A robot's head turns through a friction clutch that slips at 2 N m, and this plate passes the spring's force on evenly, once to a friction lining and once to the plastic floor of the neck cover. It slides along an aluminium sleeve 28.6 mm across with two flats 25.4 mm apart and has to turn with it; the lining measures 40 x 30.2 mm, and the wave spring, 38 x 30.6 mm, presses with 144 N. The lining brings at most 1 N m, and 70,000 plates are needed a year.

The wave spring touches only at its crests, so the plate must be stiff enough to spread 144 N over the whole lining. I make it 2 mm thick and 40 mm across, the lining's own outside, which leaves a ring at least 5.6 mm wide.

The hole repeats the sleeve's shape, 28.75 mm across with flats 25.5 mm apart. That is 0.15 and 0.1 mm of play: the plate follows as the lining wears, yet turns with the sleeve. With the torque carried about 6 mm either side of the flats' middle, 1 N m is some 83 N at each flat. The aluminium sleeve is softer than the plate's steel edge, but even at its yield of about 275 MPa a strip 2 mm long and 0.15 mm wide bears that.

A flat shape with one hole is pierced and blanked from galvanised sheet. Tumbling takes off the burr, which would otherwise score the lining and catch on the sleeve. With no features on either face, the same plate serves both ends of the spring.

The part in CadQuery (millimetres):

```python
"""Pan clutch plate."""

import cadquery as cq

SHEET = 2
CLUTCH_D = 40
GEAR_SEAT_D, GEAR_SEAT_FLATS = 28.6, 25.4


def flatted(d, across, height):
    """A round with two flats."""
    flats = cq.Workplane("XY").rect(across, 2 * d).extrude(height)
    return cq.Workplane("XY").circle(d / 2).extrude(height).intersect(flats)


def pan_plate():
    """It slides on the sleeve's flats and turns with them."""
    return (
        cq.Workplane("XY")
        .circle(CLUTCH_D / 2)
        .extrude(SHEET)
        .cut(flatted(GEAR_SEAT_D + 0.15, GEAR_SEAT_FLATS + 0.1, SHEET))
    )


result = pan_plate()
```
